Each link of a small robot arm is a 25 × 50 mm tube with 3 mm walls and an 84 × 42 mm opening in one 50 mm side, and this part closes the opening and carries the motor board behind it, so that both come out together. The board is 80 × 40 mm and has four soldered spacers, 4 mm long with M2.5 threads, on a 72 × 32 mm pattern centred on the opening. Only the board's own few grams load it, people handle the arm from outside, and four are needed a year.

A flat plate does both jobs, so I laser-cut it from 2 mm aluminium and countersink it. It measures 104 × 46 mm with 4 mm corners: narrower than the tube's 50 mm face, and overlapping the opening by 10 mm at each end and 2 mm along each side.

Only the ends have room for fixing. Four M3 button screws sit there on a 94 × 32 mm pattern, 5 mm from the opening's edge, in threads in the tube's wall.

The board hangs on four M2.5 countersunk screws. Their heads are about 1.6 mm deep and sink fully into the 2 mm plate, so the outside has no second set of heads to catch a sleeve. Screws of 6 mm use the plate's 2 mm and the spacer's full 4 mm of thread.

CAD program (CadQuery, mm):

```python
"""Board cover, drawn where it sits on the arm: the origin is on the joint's axis, in the middle of the tube's section, and x runs along the tube.
The opening's centre is at (175, -12.5, 0) on the tube's face, and the cover's outside looks toward -y."""

import cadquery as cq

CLEARANCE = {1.6: 1.8, 2: 2.4, 2.5: 2.9, 3: 3.4, 4: 4.5, 5: 5.5, 6: 6.4}
FLAT_HEAD = 2.24  # times the thread
BOARD_HOLES = (72, 32)
TUBE_W = 25
BOARD_X = 175
COVER = (104, 46, 4)
COVER_T = 2
COVER_SCREW_PITCH = (94, 32)

cover = (
    cq.Workplane("XZ", origin=(BOARD_X, -TUBE_W / 2, 0))
    .rect(COVER[0], COVER[1])
    .extrude(COVER_T)
    .edges("|Y")
    .fillet(COVER[2])
    .faces("<Y")
    .workplane()
    .rarray(*COVER_SCREW_PITCH, 2, 2)
    .hole(CLEARANCE[3])
    .faces("<Y")
    .workplane()
    .rarray(*BOARD_HOLES, 2, 2)
    .cskHole(CLEARANCE[2.5], FLAT_HEAD * 2.5, 90)
)

result = cover
```
